Job: hold the left side of a drone's tilting camera between two plates, and meet a wall before the lens does.

Datum: midway between the plates, on the line of the two M3 screws that come in through them, one from above and one from below. Forward is −y, outward +x, mm.
- Plates: faces at z = ±14.
- Camera: side face at x = −5.3, with an M2 thread 4 deep at y = −5.5, z = 0. It turns about that thread.
- Its hood starts 3 ahead of the pivot, stands 2 out from the side face, and is 18 high.
- The lens barrel sweeps to 13 ahead of the pivot.
- The rings round the propellers are part of the same two plates. They reach 17 ahead of the datum, and the upper one's top is at z = 17.

The pilot sets the tilt by hand from 0 to 35° up. It must stop at both ends, and stay put at 4.5 g (camera 8 g). Walls push back with about 60 N on average here. 300 a year.

A wall's push and two screw threads in a slim part call for metal: aluminium 6061-T6, milled and anodised.

A 6 × 6 mm post fills the 28 mm between the plates, tapped M3 for 8 mm at each end. From it a 3.5 mm web runs forward. Its front edge slopes out to a chin 20.5 mm ahead of the post's axis. The lens reaches 5.5 + 13 = 18.5 mm, so the chin leads by 2 mm at the worst tilt while the drone is level. But it flies forward nose down, which draws the chin back: with a chin 1 mm shorter, the chin, the lens at full tilt and the upper rings would all reach about 18.5 mm at 5°, and the lens could touch as soon as they do. This chin still reaches 19.5 mm there. The lens comes closest at about 7°, where chin and rings reach 19.0 mm and the lens 18.4 mm, so it stays at least 0.5 mm behind. Further down, the rings meet the wall first. The 60 N runs in the plane of the web, where it is stiff. A 9 × 3 mm slot lightens it.

On the inner side a pad reaches the camera's face at x = −5.3. An M2 screw through a 2.2 mm hole, with a wave washer under its head, squeezes the camera onto it, and friction holds the angle. The pad has two stops, 2.95 mm ahead of the pivot: one below it for level, and one above it, turned by 35°. The hood's back meets them at the ends of the tilt. The two inside corners where the pad's ends meet the front of the post have a radius of 0.5 mm, for a 1 mm end mill, since none can cut them sharp. A radius of 1 mm would run onto the rounded edge of the pad's upper end, which is flat for only 0.66 mm ahead of the post. Nothing sits in them.

The part in build123d (millimetres):

```python
"""Left cheek."""

import math
from build123d import *

BAY_H = 28
M2_CLEAR = 2.2
CHEEK_SCREW = (15.3, -103)
POST_THREAD_L = 8
CAMERA_AHEAD = 5.5  # of the cheeks' screws
CAMERA_MOST = 35
CAMERA_W = 20
HOOD_Y = (3, 8.5)
CHEEK_POST = 6
CHEEK_X = (-1.6, 1.9)
CHEEK_R, CHEEK_SHOULDER = 3, 10  # radius of its front corners, and how far ahead the upper one's centre lies
CHEEK_CHIN = 17.5  # the lower one's: it or the upper rings meet a wall before the lens does, however the drone and the camera are tilted
CHEEK_STOP_L, CHEEK_RELIEF = 6, 0.25
CHEEK_WINDOW = (12.2, 9, 3)  # ahead, length, width
CHEEK_CORNER_R = 0.5  # where the pad's ends meet the post's front: for a 1 mm end mill


def polar(radius, angle, centre=(0, 0)):
    return centre[0] + radius * math.cos(math.radians(angle)), centre[1] + radius * math.sin(math.radians(angle))


def belt(wheels):
    """The face inside a belt laid anticlockwise round wheels (x, y, r); a negative r is a hollow, 0 a sharp corner."""
    runs = []
    for (x0, y0, r0), (x1, y1, r1) in zip(wheels, [*wheels[1:], wheels[0]]):
        heading = math.degrees(math.atan2(y1 - y0, x1 - x0) - math.asin((r1 - r0) / math.hypot(x1 - x0, y1 - y0)))
        runs.append((polar(r0, heading - 90, (x0, y0)), polar(r1, heading - 90, (x1, y1)), heading))
    with BuildSketch() as face:
        with BuildLine():
            for (start, end, heading), (onward, _, _) in zip(runs, [*runs[1:], runs[0]]):
                Line(start, end)
                if math.dist(end, onward) > 1e-6:
                    TangentArc(end, onward, tangent=polar(1, heading))
        make_face()
    return face.sketch


def cheek_profile():
    """Seen from the side: y along, z up, about the middle of the post."""
    half = BAY_H / 2
    return belt([(CHEEK_POST / 2, half, 0), (-CHEEK_SHOULDER, half - CHEEK_R, CHEEK_R), (-CHEEK_CHIN, CHEEK_R - half, CHEEK_R), (CHEEK_POST / 2, -half, 0)])


def cheek_stop():
    """The pad that the camera turns on: the hood meets its flanks at both ends of the tilt."""
    r, heel = HOOD_Y[0] - 0.05, 1
    pivot = (-CAMERA_AHEAD, 0)
    upper = polar(CHEEK_STOP_L, 90 - CAMERA_MOST, polar(r - heel, 180 - CAMERA_MOST, pivot))
    lower = (pivot[0] - r + heel, -CHEEK_STOP_L)
    return belt([(CHEEK_POST / 2, lower[1] - heel, 0), (CHEEK_POST / 2, upper[1] + heel, 0), (*upper, heel), (*pivot, r - CHEEK_RELIEF), (*lower, heel)])


pad_x = CAMERA_W / 2 - CHEEK_SCREW[0]
with BuildPart() as cheek:
    with BuildSketch(Plane.YZ.offset(CHEEK_X[0])):
        add(cheek_profile())
        with Locations((-CHEEK_WINDOW[0], 0)):
            SlotOverall(*CHEEK_WINDOW[1:], rotation=90, mode=Mode.SUBTRACT)
    extrude(amount=CHEEK_X[1] - CHEEK_X[0])
    Box(CHEEK_POST, CHEEK_POST, BAY_H)
    with BuildSketch(Plane.YZ.offset(pad_x)):
        add(cheek_stop())
    extrude(amount=CHEEK_X[0] - pad_x)
    with BuildSketch(Plane.YZ.offset(-CHEEK_POST / 2)) as root:  # post and pad in one outline, to round the corners between them
        add(cheek_stop())
        Rectangle(CHEEK_POST, BAY_H)
        fillet([v for v in root.vertices() if abs(v.X + CHEEK_POST / 2) < 0.01 and abs(v.Y) < BAY_H / 2 - 1], CHEEK_CORNER_R)
    extrude(amount=CHEEK_POST / 2 + CHEEK_X[0])
    with Locations(Plane.YZ):
        with Locations((-CAMERA_AHEAD, 0)):
            Hole(M2_CLEAR / 2)
    with Locations(Plane.XY.offset(BAY_H / 2), (-Plane.XY).offset(BAY_H / 2)):
        Hole(3 / 2, POST_THREAD_L)  # M3
        Hole(2.5 / 2, POST_THREAD_L + 2)

result = cheek.part
```
